- Seals a plastic outlet hood to the painted flat of a motor housing, to IP65.
- Datum: centre of the electrical socket on that flat; x runs forward.
- Socket head: 7.6 mm along x and 8.8 mm across, standing through the gasket.
- Hood's underside: 21 mm wide from x = -8 to 10 mm, then 12.8 mm wide to x = 16.5 mm, with a 5.6 mm round screw post over each front foot. It is hollow round the socket.
- Hood feet: 4.2 mm across, at x = -5.5 and 13.5 mm, 8 mm to each side. They rest on the housing and hold the hood 0.8 mm off it.
- M2 screws pass through the feet; their threads are sealed separately.
- The housing reaches about 108 °C.
- 20,000 pieces a year.

The feet fix the gap at 0.8 mm, so a 1 mm sheet is squeezed by 20%. FKM keeps its spring at 108 °C. The piece is flat, so it is cut from sheet on a steel-rule die and needs no rubber mould.

Closed holes round the feet would leave strips only 0.25 mm wide at the sides, which would tear. The four corners are therefore left open, with room for a 4.5 mm circle round each foot. The screws then lie outside the sealed area.

The outline is 24.5 x 21 mm before the corners are removed. It keeps its full width up to x = 11.25 mm, so on each side of the hood's narrow front a lip of up to 1.25 mm shows. The lip lies outside the sealed area, and the seal does not depend on it. A window of 8.2 x 9.4 mm clears the socket head by 0.3 mm all round. It also helps to place the gasket until the hood is screwed down.

The part in CadQuery (millimetres):

```python
"""Power gasket."""

import math
import cadquery as cq

GASKET_T = 1
FOOT_D, FOOT_ROOM_D = 4.2, 4.5
POWER_NOSE = (6, 7.2, 5, 0.8)
POWER_REAR = -8
POWER_W = 21
POWER_SCREW_X, POWER_SCREW_Y = (-5.5, 13.5), 8
SNOUT_END = 16.5


def power_screws():
    return [(x, y) for x in POWER_SCREW_X for y in (-POWER_SCREW_Y, POWER_SCREW_Y)]


def gasket_blank(rear, front, width, screws):
    """Each corner is open for a foot of the hood."""
    foot_rooms = (
        cq.Workplane("XY")
        .pushPoints([(x + math.copysign(FOOT_D, x) / 2, y + math.copysign(FOOT_D, y) / 2) for x, y in screws])
        .rect(FOOT_ROOM_D + FOOT_D, FOOT_ROOM_D + FOOT_D)
        .extrude(GASKET_T)
        .edges("|Z")
        .fillet(FOOT_ROOM_D / 2)
    )
    return (
        cq.Workplane("XY")
        .center((rear + front) / 2, 0)
        .rect(front - rear, width)
        .extrude(GASKET_T)
        .cut(foot_rooms)
    )


def socket_size(nose):
    wide, high, _, wall = nose
    return wide + 2 * wall, high + 2 * wall


window = (
    cq.Workplane("XY")
    .rect(*[side + 0.6 for side in socket_size(POWER_NOSE)])
    .extrude(GASKET_T)
    .edges("|Z")
    .fillet(0.8)
)
gasket = gasket_blank(POWER_REAR, SNOUT_END, POWER_W, power_screws()).cut(window)

result = gasket
```
